Please design the inner hull of our survey boat, 150 a year. It forms the dry cabins and is bonded between hull and deck. Datum: bow x = 0, keel z = 0, in mm.

Its flange's top is at z = 161, 13 outside this half outline: nose x 19; arcs R160 over 52°, R380 over 19°, R685 over 14°; straight on to x 426 (R25); corners (503, 274, R50), (683, 274, R22), (772, 339, R70), (1055, 339, R70), (1133, 226, R60).

Below lie a foam core and sealing plates with tops at z = 15. Under the battery the bottom rises to about z = 24. Aft of x = 850 the thruster recesses leave ±92 at z = 15 and ±99 at z = 112.

Through the floor: well tube 238 at x 672, sounder flange 78 at x 505, heat sink boss 88 at x 955 with eight M4 on 104, the first at 22.5°. The battery tray, 166 × 206, stands at x 372.

This is a large, shallow tub with a wide flange, so I form it from 2 mm ASA sheet. It is drawn over a plug, which makes the cabin side the true one, and its walls lean 4° to release.

The floor lies at z = 17, so its underside rests on the sealing plates at 15. Under the battery that would run into the rising bottom; there I lift the floor to 30 and ramp it down between x = 440 and 456.

The cabin starts at x = 262. Its half width at the flange grows from 132 to 150 mm, which passes the well tube, then narrows to 92 between the thruster recesses and leaves about 8 mm to their walls for foam. The cabin ends at x = 1095.

Rounds of 10 to 12 mm keep the sheet from thinning in the corners. The router trims the flange and cuts openings of 238.4, 80 and 88.8 mm; the eight 4.5 mm holes are drilled in a jig.

The model, in CadQuery:

```python
"""Liner."""

import math
import cadquery as cq

WALL = 3
LINER_WALL = 2  # the second hull; a ribbed foam core ties the two together and parts the room between them into sealed cells
SEAM_Z = 161  # underside of the deck's flange, bonded watertight; the boat draws 97 unladen and 169 at full payload, with the hatches' rims 87 above the water
FLANGE = 13  # width of the bonding flange
DECK_BOW = (19, [(160, 52), (380, 19), (685, 14)])
STERN_X = 1133
STEP_HALF = 274
WING_HALF = 339
STEP_CORNER, WING_CORNER, STERN_CORNER = (503, STEP_HALF, 50), (772, WING_HALF, 70), (STERN_X, 226, 60)
DECK_PLAN = (*DECK_BOW, [(426, None, 25), STEP_CORNER, (683, STEP_HALF, 22), WING_CORNER, (1055, WING_HALF, 70), STERN_CORNER])
WELL_X, WELL_D, WELL_WALL = 672, 230, 4
CORE_T = 12  # between the bottom and the liner's floor
LINER_PLAN = (262, [], [(262, 132, 35), (520, 150, 300), (740, 150, 35), (825, 92, 30), (1095, 92, 35)])
LINER_DRAFT, FLOOR_Z = 4, WALL + CORE_T + LINER_WALL
SEAT_Z, SEAT_RAMP = 30, (440, 456)  # the battery's seat
CLEAR = {3: 3.4, 4: 4.5, 6: 6.6}
SOUNDER_X = 505
SOUNDER_FLANGE = (78, 7)
SINK_X = 955
SINK_BOSS_D = 88
SINK_PCD = 104
SINK_SCREW_COUNT = 8


def rad(degrees):
    return math.radians(degrees)


def tan(degrees):
    return math.tan(rad(degrees))


def polar(radius, degrees):
    return cq.Vector(radius * math.cos(rad(degrees)), radius * math.sin(rad(degrees)), 0)


def outline(plan, inset=0.0, z=0.0):
    """The closed outline of a plan, drawn in by inset: arcs, joined by straight lines."""
    nose, bow, corners = plan
    here, heading, arcs = cq.Vector(nose, 0, z), 90, []
    for radius, turn in bow:
        centre = here + polar(radius, heading - 90)
        arcs.append([centre + polar(radius - inset, heading + 90 - turn * k / 2) for k in range(3)])
        heading -= turn
        here = centre + polar(radius, heading + 90)
    points = [here]
    for x, y, _ in corners:
        points.append(cq.Vector(x, here.y + (x - here.x) * tan(heading) if y is None else y, z))
    points.append(cq.Vector(corners[-1][0], 0, z))
    for before, corner, after, (_, _, radius) in zip(points, points[1:], points[2:], corners):
        a, b = (corner - before).normalized(), (after - corner).normalized()
        hand, half = math.copysign(1, b.cross(a).z), a.getAngle(b) / 2
        inward, radius = (b - a).normalized(), radius - hand * inset
        corner = corner + inward * (hand * inset / math.cos(half))
        reach = radius * math.tan(half)
        arcs.append([corner - a * reach, corner + inward * (radius * (1 / math.cos(half) - 1)), corner + b * reach])
    port = [[cq.Vector(p.x, -p.y, z) for p in arc[::-1]] for arc in arcs[::-1]]
    arcs = [[port[-1][0], arcs[0][0], arcs[0][2]], *arcs[1:], *port[:-1]] if bow else arcs + port
    edges = []
    for arc, following in zip(arcs, arcs[1:] + arcs[:1]):
        edges.append(cq.Edge.makeThreePointArc(*arc))
        if (following[0] - arc[2]).Length > 1e-4:
            edges.append(cq.Edge.makeLine(arc[2], following[0]))
    return cq.Wire.assembleEdges(edges)


def rounded(radius, wall, hollow=False, draw=0.25):
    """An edge's radius on the sheet's other side; the sheet draws thinner into the tool's corners and lies fuller on its edges."""
    return radius + (wall if hollow else -wall) - abs(wall) * draw


WELL_HOLE = WELL_D + 2 * WELL_WALL + 0.4
SINK_HOLE = SINK_BOSS_D + 0.8


def leaning(wall):
    """The liner's drafted sides, with the plan's size at the seam."""
    rings = []
    for z in (SEAM_Z + 10, -10):
        inset = (SEAM_Z - z) * tan(LINER_DRAFT) + wall / math.cos(rad(LINER_DRAFT))
        rings.append(outline(LINER_PLAN, inset, z))
    return cq.Workplane(obj=cq.Solid.makeLoft(rings, True))


def liner_body(wall):
    """The room in the liner under a flat sheet, or with a negative wall its outside."""
    ramp = math.atan2(SEAT_Z - FLOOR_Z, SEAT_RAMP[1] - SEAT_RAMP[0])
    shift = wall * math.tan(ramp / 2)
    top, foot = (SEAT_RAMP[0] + shift, SEAT_Z + wall), (SEAT_RAMP[1] + shift, FLOOR_Z + wall)
    body = (
        cq.Workplane("XZ", origin=(0, 200, 0))
        .polyline([(200, top[1]), top, foot, (1200, foot[1]), (1200, 200), (200, 200)])
        .close()
        .extrude(400)
        .edges(cq.selectors.NearestToPointSelector((top[0], 0, top[1])))
        .fillet(rounded(12, wall, True))
        .edges(cq.selectors.NearestToPointSelector((foot[0], 0, foot[1])))
        .fillet(rounded(12, wall))
        .intersect(leaning(wall))
    )
    # the floor's rim, without the smooth seams across the seat's ramp
    body = (
        body.edges(cq.selectors.BoxSelector((200, -200, 0), (1200, 200, 50), boundingbox=True))
        .filter(lambda e: abs(e.Center().y) > 1 or not 400 < e.Center().x < 500)
        .fillet(rounded(10, wall))
    )
    # the flat sheet round the shell
    sheet_z = SEAM_Z + wall
    table = cq.Workplane("XY").box(1300, 800, SEAM_Z + 20 - sheet_z, centered=False).translate((-50, -400, sheet_z))
    return (
        body.union(table)
        .edges(cq.selectors.BoxSelector((200, -200, sheet_z - 1), (1200, 200, sheet_z + 1), boundingbox=True))
        .fillet(rounded(12, wall, True))
    )


# the shell with its flange, trimmed to the boat's outline
trim = cq.Workplane(obj=cq.Solid.extrudeLinear(outline(DECK_PLAN, -FLANGE), [], cq.Vector(0, 0, SEAM_Z)))
liner = liner_body(-LINER_WALL).cut(liner_body(0)).intersect(trim)

# openings for the well, the sounder and the sink, and the sink's screws
result = (
    liner.copyWorkplane(cq.Workplane("XY", origin=(0, 0, FLOOR_Z + 1)))
    .moveTo(WELL_X, 0)
    .hole(WELL_HOLE)
    .moveTo(SOUNDER_X, 0)
    .hole(SOUNDER_FLANGE[0] + 2)
    .moveTo(SINK_X, 0)
    .hole(SINK_HOLE)
    .center(SINK_X, 0)
    .polarArray(SINK_PCD / 2, 180 / SINK_SCREW_COUNT, 360, SINK_SCREW_COUNT)
    .hole(CLEAR[4])
)
```
